- 2,000 a year, for a hand-worked film wrapper.
- The piece ties the two side walls together high up, just ahead of the hinge of a lifting table. With the table open it lies bare, and a hand may lean on its middle with 50 N.
- Datum: the line through the rivet holes in the sides, midway between each pair.
- Side walls: inner faces 470 mm apart. Each has two holes for 3.2 mm blind rivets, 12 mm apart from front to rear.
- Above: the closed table's underside, 6 mm over the datum.
- Behind: the table's hinge axis, 26 mm back and 0.5 mm down; the table's edge sweeps a radius of 10 mm round it.
- Below: moving film, about 60 mm under the datum.
- Hidden when the table is shut; damp air.

The leaning hand sets the section: 50 × 470 / 4 = 5,900 Nmm at mid-span. A channel 30 mm wide and 10 mm deep in 1 mm sheet has a section modulus of about 53 mm³, so it sees 111 MPa. Galvanised steel yields at about 140, and as the piece is out of sight it needs nothing finer.

I turn the channel's walls down, so a hand meets a smooth top. That top lies 11.5 mm below the rivets, well clear of the table. The end tabs are folded up to reach the rivet holes; they are 24 mm wide, which leaves 6 mm beside each hole's centre.

At 30 mm the channel starts 15 mm behind the datum, outside the sweep of the table's edge. Its walls stop 2 mm short of the sides, so only the tabs touch them. It is laser cut and folded on a press brake.

The part in CadQuery (millimetres):

```python
"""Table rail."""

import cadquery as cq

T = 1  # sheet; it is bent at an inside radius of T
RIVET_HOLE = 3.3
INNER = 235  # from the middle to a side's inner face
BEAM_Y, BEAM_W, BEAM_TOP, BEAM_H = 189, 30, 95.5, 10  # the rail under the table
BEAM_RIVETS = [(BEAM_Y - 6, 107), (BEAM_Y + 6, 107)]
PANEL_HALF = INNER - 2 * T


def block(length, width, bottom, top):
    """A block centred on the Z axis, between two heights."""
    return cq.Workplane("XY", origin=(0, 0, bottom)).box(
        length, width, top - bottom, centered=(True, True, False)
    )


tab = BEAM_RIVETS[0][1] + 5 - BEAM_TOP
tab_width = BEAM_W - 6

# An upturned channel with its top at 0
channel = (
    block(2 * PANEL_HALF, BEAM_W, -BEAM_H, 0)
    .edges("|X and >Z")
    .fillet(2 * T)
    .cut(
        block(2 * PANEL_HALF, BEAM_W - 2 * T, -BEAM_H, -T)
        .edges("|X and >Z")
        .fillet(T)
    )
)

# The strip whose ends are folded up into the riveting tabs
tabs = (
    block(2 * INNER, tab_width, -T, tab)
    .edges("|Y and <Z")
    .fillet(2 * T)
    .cut(
        block(2 * (INNER - T), tab_width, 0, tab)
        .edges("|Y and <Z")
        .fillet(T)
    )
)

rivet_holes = (
    cq.Workplane("YZ")
    .pushPoints([(y - BEAM_Y, z - BEAM_TOP) for y, z in BEAM_RIVETS])
    .circle(RIVET_HOLE / 2)
    .extrude(2 * INNER, both=True)
)

result = channel.union(tabs).cut(rivet_holes)
```
